An instrument cylinder that works in the sea needs its name and markings on its side. Heights are in mm above the tube's lower end; angles run round the axis.

- Surface: smooth painted wall, 144 in diameter.
- Main panel: at least 60 wide round the wall and 550 high, centred near 232°.
- One line of text at the panel's top must carry on round the wall to about 150°.
- Free height: from 99, where a clamp band ends, to 781, where a cable tie sits.
- A rubber clamp pad presses on the wall at 209° to 241°, from 318 to 362. The steel band behind it covers the wall from 316 to 364 over the panel's full width. The clamp's upright, 50 wide and centred at 270°, stands 3 off the wall and hides it from 250° to 290°, from below the free height up to 364. An 8 mm rope lies along the wall near 213° to 227° higher up.
- Sea water, sun and wet gloves.
- 60 a year.

Film is the obvious form here: it follows the wall, and a pad can press on it without a step that matters. I use self-adhesive PET, 0.3 thick, cut flat and laid round the tube.

The panel runs from 204° to 260°, about 70 along the arc, and is 645 high, from 135 to 780. It ends just under the cable tie. A strip 14 high continues from its top to 145° for the line of text, in one piece with the panel, so the two cannot be stuck on out of line.

The panel's outer corners have a radius of 10 against peeling; the strip's end is left square. The inner corner under the strip has the same radius, so that it does not tear while being laid.

The rope will rub on the upper part and hide some of it. Lower down, the clamp's upright hides the panel from 250° to its edge, up to 364, and the clamp's band hides its full width from 316 to 364. Important text belongs above 364, toward the 260° edge.

The model, in CadQuery:

```python
"""Label. Self-adhesive film, without its print.

Drawn as it lies on the tube. z = 0 is the film's lower edge, 135 above the tube's lower end; LABEL_Z counts from 195 below that end.
"""

import math
import cadquery as cq

CYLINDER_D = 144
LABEL_T, LABEL_Z, LABEL_ANGLES, LABEL_CORNER, LABEL_TAB_H, LABEL_TAB_ANGLE = 0.3, (330, 975), (204, 260), 10, 14, 145


def polar(radius, angle, *z):
    return (radius * math.cos(math.radians(angle)), radius * math.sin(math.radians(angle)), *z)


radius, height, (left, right) = CYLINDER_D / 2, LABEL_Z[1] - LABEL_Z[0], LABEL_ANGLES
corner, under_tab = math.degrees(LABEL_CORNER / radius), height - LABEL_TAB_H - LABEL_CORNER


def radial(angle, z):
    return cq.Workplane(cq.Plane(polar(radius, angle, z), polar(1, angle + 90, 0), polar(1, angle, 0)))


def band(start, low):
    return (
        cq.Workplane("XZ")
        .moveTo(radius, low)
        .rect(LABEL_T, height - low, centered=False)
        .revolve(right - start, (0, 0, 0), (0, 1, 0))
        .rotate((0, 0, 0), (0, 0, 1), start)
    )


label = (
    band(left, 0)
    .union(band(left - corner, under_tab))
    .union(band(LABEL_TAB_ANGLE, height - LABEL_TAB_H))
    .cut(radial(left - corner, under_tab).circle(LABEL_CORNER).extrude(2, both=True))
)
for angle, z, side, end in (
    (left + corner, LABEL_CORNER, -1, -1),
    (right - corner, LABEL_CORNER, 1, -1),
    (right - corner, height - LABEL_CORNER, 1, 1),
):
    rounding = radial(angle, z).circle(LABEL_CORNER).extrude(2, both=True)
    label = label.cut(
        radial(angle, z)
        .moveTo(side * LABEL_CORNER, end * LABEL_CORNER)
        .rect(2 * LABEL_CORNER, 2 * LABEL_CORNER)
        .extrude(2, both=True)
        .cut(rounding)
    )

result = label
```
